Air from a fan must leave a spray barrel as a fast jet with a mist nozzle in its middle. You design the front piece that does both.

Datum: the barrel's front end, on its axis. The barrel is 124 outside there and has a bore of 118, 8 deep, to take your part. The fan gives 0.055 m³/s at 1,000 Pa; use that pressure for speed. The brass nozzle has a body of 14 mm, 24 long behind a collar 17 across and 8 long. It goes in from the front, and its hose comes from behind.

The fan's wheel turns behind you, so no finger may get past: 12 mm is the widest gap allowed. The part lives in spray, sun and rain. 80 a year.

The pressure sets the mouth. 1,000 Pa will drive air at about 40 m/s, and 0.055 m³/s at that speed needs 1,380 mm².

The nose is therefore a cone that runs from 124 mm to 50 mm outside over 120 mm, with a wall of about 3 mm. Its mouth is 44 mm inside. Beside the nozzle's collar about 1,380 mm² stay open, which takes some 950 Pa.

A ring 27 mm across and 20 mm long holds the nozzle in a 14.1 mm bore, and the collar stops on its front face, inside the mouth. The collar stops it only toward the fan, so the nozzle is glued into the bore; without it a hole of 14.1 mm would stand open, wider than the 12 mm allowed. Three vanes, 2.4 mm thick, tie the ring to the cone. Between the ring's front and the cone the gap is 11.6 mm, too narrow for a finger.

Ring and vanes lie inside a closed cone, so it is printed in one piece from PA12 powder. A spigot of 117.8 mm is glued into the barrel.

The model, in OpenSCAD:

```openscad
// Cannon nose. Its axis is z, and the air leaves toward +z; the barrel's front end is at z = 220, and the mouth at z = 340.

$fn = 192;

SHELL = 3;
CONE_END = 220;
NOSE_D = 124;
MOUTH = 50;
CANNON_L = 340;
NOZZLE_D = 14;

eps = 0.01;

module rod(d, z0, z1) {
    translate([0, 0, z0]) cylinder(d = d, h = z1 - z0);
}

collar = NOSE_D / 2 - SHELL - 0.1;
holder = CANNON_L - 30;

module shell() {
    rotate_extrude()
        polygon([
            [collar - SHELL, CONE_END - 8],
            [collar, CONE_END - 8],
            [collar, CONE_END],
            [NOSE_D / 2, CONE_END],
            [MOUTH / 2, CANNON_L],
            [MOUTH / 2 - SHELL, CANNON_L],
            [collar - SHELL, CONE_END + 9]
        ]);
}

module vane() {
    rotate([90, 0, 0])
        linear_extrude(height = 2 * 1.2, center = true)
            polygon([
                [9, holder],
                [MOUTH / 2 + 7.5, holder],
                [MOUTH / 2 + 2.5, holder + 16],
                [9, holder + 16]
            ]);
}

difference() {
    union() {
        shell();
        rod(NOZZLE_D + 13, holder, holder + 20);  // leaves a ring that no finger passes
        for (turn = [0, 120, 240])  // three vanes hold the nozzle
            rotate([0, 0, turn]) vane();
    }
    rod(NOZZLE_D + 0.1, holder - eps, holder + 20 + eps);
}
```
